Closes the side of a sweeper's roller chamber down to the floor, one on each side.

- Datum: x ahead of the drive axle, z above the floor, with new bristles just touching.
- Side plate: steel, lower edge at z 27. The flap lies on its inner face, on M4 threads at x 84 and 166, z 35, under a clamping strip 14 mm high.
- Front wall of the chamber: inner face at x 189.
- Behind: a fixed foam seal. Its lower front edge is at x 61, z 36, and it leans back as it rises.
- Motion: the chamber turns about x 318, z 150. It swings up 6.5° for transport, and down 4.4° as the bristles wear.
- Sand and grit, dry floors.
- 1,200 a year.

The flap must seal near the floor, yet give way when the chamber sinks. 3 mm natural rubber does both, and a steel-rule die cuts it in one stroke.

With new bristles it hangs to 3 mm above the floor. As they wear, its middle comes down by about 14 mm and the free rubber folds over. Some 25 mm of it hangs below the clamping strip.

The front end stops at x 186, 3 mm from the chamber's wall. The rear end is at x 68, but its lower corner is cut back to x 80. When the chamber swings up, a square corner would move to about x 53, z 32 and run into the foam. A corner cut back only to x 77 would itself pass in front of it, but the slanting edge above that corner would still press about 0.7 mm into the foam's lower front edge. With the corner at x 80, the edge clears the foam by about 1.4 mm.

Above, the flap ends level with the clamping strip, at z 42. Its two holes are 4.5 mm.

The part in FreeCAD (millimetres):

```python
"""Side flap, drawn lying flat: X is the brief's x, Y is its height z, and Z runs through the thickness."""

import math

import FreeCAD as App
import Part
from FreeCAD import Vector

CHEEK_Z = 27
FLAP_T = 3
SIDE_FLAP_SCREWS = (84, 166)


def rounded(corners):
    """Lines and arcs through corners (u, v, radius)."""
    spots = [Vector(u, v, 0) for u, v, radius in corners]
    stops = []
    for k, spot in enumerate(spots):
        behind = (spot - spots[k - 1]).normalize()
        ahead = (spots[(k + 1) % len(spots)] - spot).normalize()
        turn = behind.getAngle(ahead)
        inward = (ahead - behind).normalize()
        radius = corners[k][2]
        reach = radius * math.tan(turn / 2)
        stops.append((spot - behind * reach, spot + inward * (radius / math.cos(turn / 2) - radius), spot + ahead * reach))
    edges = []
    for k, stop in enumerate(stops):
        edges.append(Part.Arc(*stop).toShape())
        edges.append(Part.LineSegment(stop[-1], stops[(k + 1) % len(stops)][0]).toShape())
    return Part.Wire(edges)


def outline(corners):
    """The face inside corners (u, v, radius)."""
    return Part.Face(rounded(corners))


SIDE_STRIP_Z = CHEEK_Z + 8
SIDE_STRIP_SPOTS = [(x, SIDE_STRIP_Z) for x in SIDE_FLAP_SCREWS]
corners = [(80, 3, 2), (186, 3, 2), (186, SIDE_STRIP_Z + 7, 2), (68, SIDE_STRIP_Z + 7, 2), (68, CHEEK_Z - 3, 4)]
t = FLAP_T
holes = [(SIDE_STRIP_SPOTS, 4.5)]

piece = outline(corners).extrude(Vector(0, 0, t))
for places, d in holes:
    for x, y in places:
        piece = piece.cut(Part.makeCylinder(d / 2, t, Vector(x, y, 0)))

result = piece
Part.show(result)
```
